A conveyor roller turns on a still axle that slides endwise to release it from the frame. Positions are from the axle's middle, with the thumb's end positive.

- Frame webs: inner faces at ±203.2 mm, 2.5 mm thick, with hexagon holes 11.7 mm across flats. The roller floats 1.6 mm each way.
- Bearings: hexagon bores 11.3 mm across flats, from ±181.1 to ±201.6 mm, ball rows at ±191.6 mm. They must not turn on the axle.
- At rest both ends pass right through the webs. A 12.7 mm slide must bring the thumb's end inside its bearing.
- Two loose washers, 13 mm bore, need backing on their inner faces, at +178.6 and −148.6 mm. A spring pushes the second with 13 to 29 N, and at the end of the slide a hard push can put 100 N on it.
- Load: 246 N at a bearing.
- Wet, no coating. 12,000 a year. The shop's lathe takes only work under 400 mm.

Hexagon bar keeps the bearings from turning without a key or a flat. Stock 304 bar, 11.11 mm across flats, slides in the bearing bores with 0.2 mm of play and in the webs with 0.6 mm.

The length is 426.8 mm. Each end stands 11.8 mm out of its bearing, so it passes through the web, and the 12.7 mm slide takes it 0.9 mm inside. With the float at its worst, 246 N acts 14.5 mm from the web and bends the bar to about 22 MPa.

The washers need shoulders, but grooves for clips would have to be turned, and the bar is too long for the lathe. A press instead pinches two opposite corners, 2 mm deep, into ears 6 mm long. They measure 15.8 mm over the tips, so a 13 mm washer cannot pass. Each ear has a root of 2 × 6 mm, so 100 N on a pair shears them at only about 4 MPa.

The bar is sawn, and its end corners get a 1.2 mm chamfer on the mill to find the holes.

The part in build123d (millimetres):

```python
"""Axle. Each pair of ears backs a washer: one rests against a bearing, the other takes the spring's push."""

from math import cos, radians, tan
from build123d import *

BETWEEN = 406.4  # clear width between the webs
END_PLAY, NOSE = 1.6, 5  # web to bearing nose (1/16 in), nose to tube end
TUBE_L = BETWEEN - 2 * (END_PLAY + NOSE)
AXLE_AF, STAND_OUT, AXLE_CHAMFER = 11.11, 11.8, 1.2
AXLE_L = TUBE_L + 2 * (NOSE + STAND_OUT)
CORNER_R = AXLE_AF / 2 / cos(radians(30))
PINCH, EAR_T, EAR_L = 2, 2, 6  # stops: two corners of the bar are pinched out into ears
EAR_H = PINCH**2 * tan(radians(60)) / EAR_T
WASHER_T = 2.5
SPRING_FITTED = 30
HUB_BOTTOM = -15.5
SPRING_Z = -TUBE_L / 2 - HUB_BOTTOM
WASHER_Z = [TUBE_L / 2 + HUB_BOTTOM - WASHER_T, SPRING_Z + SPRING_FITTED]
EAR_Z = [WASHER_Z[0] - EAR_L, WASHER_Z[1] + WASHER_T]


def make_axle_blank():
    with BuildPart() as blank:
        Cylinder(CORNER_R + 0.1, AXLE_L)
        chamfer(blank.edges().filter_by(GeomType.CIRCLE), AXLE_CHAMFER + 0.1)
        with BuildSketch():
            RegularPolygon(CORNER_R, 6)
        extrude(amount=AXLE_L, both=True, mode=Mode.INTERSECT)
    return blank.part


outward = (Align.MIN, Align.CENTER, Align.MIN)
blank = make_axle_blank()
with BuildPart() as axle:
    add(blank)
    with Locations([(0, 0, z) for z in EAR_Z]), PolarLocations(CORNER_R - PINCH, 2):
        Box(PINCH, AXLE_AF, EAR_L, align=outward, mode=Mode.SUBTRACT)
        Box(EAR_H, EAR_T, EAR_L, align=outward)

result = axle.part
```
